The push handle of a wheeled machine is a 32 mm stainless tube whose two legs pass down through the frame to feet 500 mm lower. Where each leg crosses the upper plate it must be steadied without metal rubbing on metal.

The plate is 3.04 mm aluminium with a 38 mm hole, concentric with the leg. A 200 N push on the handle puts about 135 N sideways on each of these points.

The part goes in from above by hand, before the handle, the top cover and the side covers, so the plate can still be reached from below. The handle is then lowered through it and must not push it out. Wiping and peroxide vapour reach it. Two per machine, so 300 a year.

A snap fit needs no tool and no second piece. I turn the bush from PVDF, which withstands peroxide, slides well enough on steel and is springy enough for a catch.

Acetal would slide and spring well too, but peroxide attacks it, and vapour that condenses on it is strong, so in time the bush would turn brittle and crack.

The body is 37.8 mm across for the 38 mm hole. A flange 43.8 mm across and 4 mm thick stops it on top, and a ridge 38.8 mm across catches 0.3 mm below the plate. To pass the hole, the ridge must lose about 2.5 mm of circumference, so a 4 mm slit runs the whole length.

The bore is 32.6 mm, with a chamfer at the top to guide the tube in. Once the leg is there, the bush can shrink by 0.6 mm at most. The ridge then still measures 38.2 mm and can't come back through the hole, so the handle locks its own bush.

The slit is cut last, since a slit ring would close in the chuck.

The part in OpenSCAD (millimetres):

```openscad
// Handle bush, of PVDF, which withstands peroxide. Steadies a leg of the handle. It is slit, so that a thumb snaps it into the shoulder plate.

$fn = 96;

PLATE = 3.04;
HANDLE_D = 32;
HANDLE_BUSH_D = 38;
HANDLE_BUSH_SLIT = 4;

bore = HANDLE_D / 2 + 0.3;
seat = HANDLE_BUSH_D / 2 - 0.1;
barb = HANDLE_BUSH_D / 2 + 0.4;
catch = -PLATE - 0.3;

difference() {
    rotate_extrude()
        polygon([
            [bore, -8],
            [seat - 0.4, -8],
            [barb, catch - 1],
            [barb, catch],
            [seat, catch],
            [seat, 0],
            [seat + 3, 0],
            [seat + 3, 4],
            [bore + 1, 4],
            [bore, 3]
        ]);
    translate([0, seat, 0])
        cube([HANDLE_BUSH_SLIT, 10, 20], center = true);
}
```
